A 10 mm abrasive belt is driven straight from an air motor's shaft at 15,700 rpm. This is the wheel on that shaft. Heights are from the belt's middle, toward the motor.
- A crowned rubber tyre is cured onto it, 26 mm across and 1.5 mm thick at its middle.
- Shaft 8 mm, with a 2 x 2 x 6 key centred at 5.8 that stands out 0.8 mm.
- An M6 nut and a 12 mm washer, 6.8 mm together, clamp it from the outside at height 1, against a bearing's inner ring, 13.2 mm across, at 10.04.
- The housing's end face is at 7.5, with a 20 mm hole round the shaft.
- Toward the belt's far end, the guard begins 14.5 mm from the shaft's axis.
- Torque peaks of 0.6 Nm. Grit.
- The belt must not run off. 8,000 a year.

It turns fast and starts with every squeeze, so it is light: 6061-T6, turned, with drum and bore in one chucking so that they run true. Black anodising resists the grit.

The key presses with 0.6 / 0.004 = 150 N. On 0.8 x 4 mm of flat flank that is 47 MPa, well within this alloy.

The drum is 23 mm across for the tyre. Flanges of 27.7 mm stand 0.85 mm above the tyre's crown, 10.6 mm apart, so the belt has 0.3 mm each side. They clear the guard by 0.65 mm, so they can't be much higher. Nut and washer sink into a 17 mm recess, which leaves 3 mm of drum wall and room for a socket.

A 16 mm hub passes through the housing's hole. It ends in a 12.5 mm nose that touches only the bearing's inner ring.

CAD program (CadQuery, mm):

```python
"""Drive pulley."""

import cadquery as cq

EDGE = 0.4  # chamfer of the nut recess
BELT_Z = 14
FRONT_BEARING = (8, 24, 8, 13.2)
END_PLAY = 0.04
CYLINDER_Z = 35
SPACER_L = 3
KEY_W = 2
ROTOR_Z = CYLINDER_Z + END_PLAY
BEARING_Z = ROTOR_Z - SPACER_L - FRONT_BEARING[2]
PULLEY_FLANGE = 27.7
FLANGE_T = 1
PULLEY_W = 10.6
PULLEY_HUB = 16
HUB_NOSE = 12.5
DRUM_D = 23
NUT_RECESS = 17
NUT_Z = 15

PULLEY_TOP, PULLEY_BORE = BEARING_Z - BELT_Z, FRONT_BEARING[0]
FLANGE_Z = PULLEY_W / 2 + FLANGE_T
KEYWAY_TO = FRONT_BEARING[0] / 2 + 1

pulley = (
    cq.Workplane("XZ")
    .polyline([
        (NUT_RECESS / 2, -FLANGE_Z),
        (NUT_RECESS / 2, NUT_Z - BELT_Z),
        (PULLEY_BORE / 2, NUT_Z - BELT_Z),
        (PULLEY_BORE / 2, PULLEY_TOP),
        (HUB_NOSE / 2, PULLEY_TOP),
        (HUB_NOSE / 2, PULLEY_TOP - 0.5),
        (PULLEY_HUB / 2, PULLEY_TOP - 1.5),
        (PULLEY_HUB / 2, FLANGE_Z),
        (PULLEY_FLANGE / 2, FLANGE_Z),
        (PULLEY_FLANGE / 2, PULLEY_W / 2),
        (DRUM_D / 2, PULLEY_W / 2),
        (DRUM_D / 2, -PULLEY_W / 2),
        (PULLEY_FLANGE / 2, -PULLEY_W / 2),
        (PULLEY_FLANGE / 2, -FLANGE_Z),
    ])
    .close()
    .revolve(360, (0, 0, 0), (0, 1, 0))
)

# nut recess, bore and flange rims
pulley = pulley.faces("<Z").edges(cq.selectors.RadiusNthSelector(0)).chamfer(EDGE)
pulley = pulley.faces(">Z").edges(cq.selectors.RadiusNthSelector(0)).chamfer(0.3)
pulley = pulley.edges(cq.selectors.RadiusNthSelector(-1)).edges("<Z or >Z").chamfer(0.3)

# keyway
pulley = pulley.cut(
    cq.Workplane("XY").box(KEYWAY_TO, KEY_W, PULLEY_TOP, centered=(False, True, False))
)

result = pulley
```
